Our name goes on the front of the crane's electrical cabinet, where people see it from the end of the aisle.

The door is flat, painted steel sheet. Between its top edge and the controls there is a free field of 700 × 250. The name has up to eight capital letters in one line and should be readable from 15 m. The cabinet is sealed to IP54, and the plate must not spoil that. It will be wiped down now and then, and fitters' sleeves brush past it. There is no load on it beyond its own weight and the shake of a buffer stop. One per crane, 20 a year.

Letters read well at about one two-hundredth of the distance, so 15 m asks for capitals 75 high. With 50 of margin above and below, the plate is 175 high. Eight letters of a narrow face, which take some 50 each with their gaps, make it 500 long with the same margins. That fits the free field.

The plate has no holes. Screws would pierce the sealed door, so it is held by adhesive tape over its whole back, which easily carries a plate of under half a kilogram.

It is 1.9 mm aluminium 5052, stiff enough to stay flat on the tape. Left bare, this alloy stands wiping. Corners of 8 keep sleeves from catching. At 20 a year it is laser cut from sheet, with no die to pay for.

Bare sheet alone would show no name at any distance, so the plate carries it in black capitals 75 high, cut from outdoor vinyl film and stuck on the middle of the bare face. They stand out from the aluminium and can be wiped with it.

The part in build123d (millimetres):

```python
"""Name plate."""

from build123d import *

T2 = 1.9


def panel(w, h, r=3, at=(0, 0), plane=Plane.XY):
    with BuildSketch(plane) as sketch:
        with Locations(at):
            RectangleRounded(w, h, r) if r else Rectangle(w, h)
    return sketch.sketch


def holes(d, points=((0, 0),), about=(0, 0)):
    """Through holes along z."""
    with Locations(*[(about[0] + u, about[1] + v) for u, v in points]):
        Hole(d / 2)


def plate(w, h, t, *patterns, r=3):
    """A rectangular plate with patterns of holes, each (diameter, centres)."""
    with BuildPart() as part:
        extrude(panel(w, h, r), t)
        for d, points in patterns:
            holes(d, points)
    return part.part


result = plate(500, 175, T2, r=8)  # the name is stuck on the middle of its face, in black vinyl capitals 75 high
```
